- Holds up the middle of a 3D printer's heated plate, where prints usually stand. Sag here shows in the print, so stiffness matters most.
- Datums: the plate's centre line and the underside of the two side arms.
- It spans 1598 mm between the arms. They are 60 mm high, with 8 mm T-slots in their inner faces at heights of 15 and 45 mm, and key holes there on the centre line.
- The plate's 5 mm insulating strip, 30 mm wide, rests on it at a height of 60 mm. M5 screws come down on the centre line, at 260 and 780 mm to either side of the middle.
- Heater pads under the plate begin 25 mm from the centre line.
- Below the arms 130 mm is free at the lowest position; some cables cross there.
- Load: 100 kg of print, at worst all at the middle, and 22 kg of plate: 122 x 9.81 = 1200 N. The plate reaches 100 °C.
- 40 a year.

There is free height under this beam, and height is the cheapest stiffness. I stand a 30 x 120 mm slotted profile on edge. Its top is level with the arms, and it reaches 60 mm below them, which leaves 70 mm over the floor.

It has about 172 cm⁴. A 60 x 60 mm profile has about 43, with only a seventh less metal. A 100 kg print at the middle then bends the keel by 981 x 1598³ / (48 x 70,000 x 1,720,000) = 0.69 mm, where the square one would give 2.8 mm.

The 30 mm width matches the insulating strip and stays clear of the heater pads. A 60 mm beam would reach 5 mm under each of them.

The arms' slots lie at 15 and 45 mm, so only the upper two of the four cores are tapped, M8 and 24 mm deep. The top slot takes the plate's screws. It is stock 6063 profile, sawn to 1598 mm and anodised black.

The model, in CadQuery:

```python
"""Bed keel, drawn along z from one end; x points up from the underside of the arms."""

import cadquery as cq

# The 30 mm profile series with 8 mm slots
GRID = 30
MOUTH, LIP, WIDE, KNEE, FLOOR = 8.2, 2.2, 16.5, 5.2, 9
CORE, TAP, WEB = 6.8, 8, 2.2
BOTH = (-1, 1)
ARM_X = 799


def cells(count):
    return [(k - (count - 1) / 2) * GRID for k in range(count)]


def slot_corners():
    """A T-slot as (across, depth under the face)."""
    half = [(MOUTH / 2, -1), (MOUTH / 2, LIP), (WIDE / 2, LIP), (WIDE / 2, KNEE), (WIDE / 2 - FLOOR + KNEE, FLOOR)]
    return half + [(-a, d) for a, d in half[::-1]]


def hollow_corners(h):
    """The hollow between two cells of a profile with half height h."""
    neck, room, knee = GRID / 2 - WIDE / 2 - WEB, FLOOR, KNEE + 0.45 * WEB
    arm = [
        (room, h - knee - room + neck),
        (neck, h - knee),
        (neck, h - WEB),
        (-neck, h - WEB),
        (-neck, h - knee),
        (-room, h - knee - room + neck),
    ]
    return arm + [(-a, -b) for a, b in arm]


def prism(points, length):
    return cq.Workplane("XY").polyline(points).close().extrude(length)


def profile(nx, length, tapped):
    """A length of profile along z, one cell high. tapped: the cores that are tapped at both ends."""
    w, h = nx * GRID / 2, GRID / 2
    bar = cq.Workplane("XY").rect(2 * w, 2 * h).extrude(length).edges("|Z").fillet(LIP)

    for side in BOTH:
        for x in cells(nx):
            bar = bar.cut(prism([(x + a, side * (h - d)) for a, d in slot_corners()], length))
        bar = bar.cut(prism([(side * (w - d), a) for a, d in slot_corners()], length))

    for x in cells(nx - 1):
        bar = bar.cut(prism([(x + a, b) for a, b in hollow_corners(h)], length))

    cores = [(x, 0) for x in cells(nx)]
    bar = bar.cut(cq.Workplane("XY").pushPoints(cores).circle(CORE / 2).extrude(length))

    for z in (0, length - 3 * TAP):
        bar = bar.cut(
            cq.Workplane("XY", origin=(0, 0, z)).pushPoints(tapped).circle(TAP / 2).extrude(3 * TAP)
        )
    return bar


upper = [(x + GRID, 0) for x in cells(2)]

result = profile(4, 2 * ARM_X, upper)
```
